A hydraulic cylinder raises a heavy armour panel by pushing on a bracket behind it. This part is the bracket's foot, between the panel and two welded lugs.

- Panel: 14.2 mm hard plate with four 13.5 mm holes on a rectangle 74 mm across by 112 mm up. M12 × 30 screws of class 10.9 come through from the front, where no nut may stand.
- Lugs: each 15 mm thick, 26 mm apart, centred on the hole pattern, with feet 90 mm long up the panel. The cylinder's pin sits 55 mm above the part's face.
- Load: up to 50 kN, at worst almost parallel to the panel.
- The bracket must come off the panel for repair.
- Outdoor use; 24 a year.

The load runs along the panel but acts well above it, so it tries to peel the foot off. A thick tapped plate resists that and needs no nuts. I use 16 mm S355, which welds readily to the lugs, laser-cut and tapped M12.

- An M12 × 30 screw reaches 30 - 14.2 = 15.8 mm behind the panel. The 16 mm plate uses all of it, and no screw end comes out beside the lugs.
- The pin is 55 + 16 = 71 mm off the panel, so 50 kN makes 3.55 kNm. Prying about the plate's edge, the two far screws take about 13 kN each, plus 12.5 kN of shear: light work for M12 of class 10.9.
- A 20 mm margin round the holes makes the plate 114 × 152 mm and lengthens that prying arm to 132 mm.
- The lugs span 56 mm and pass 3 mm inside the threads. Corners are rounded to 8 mm.

CAD program (CadQuery, mm):

```python
"""Lift pad."""

import cadquery as cq

LIFT_BOLTS = (74, 112)
BRACKET_T = 16

pattern = LIFT_BOLTS
thread = 12
margin = 20

result = (
    cq.Workplane("XY")
    .box(
        pattern[0] + 2 * margin,
        pattern[1] + 2 * margin,
        BRACKET_T,
        centered=(True, True, False),
    )
    .edges("|Z")
    .fillet(8)
    .faces(">Z")
    .workplane(origin=(0, 0, BRACKET_T))
    .rarray(pattern[0], pattern[1], 2, 2)
    .hole(thread)
)
```
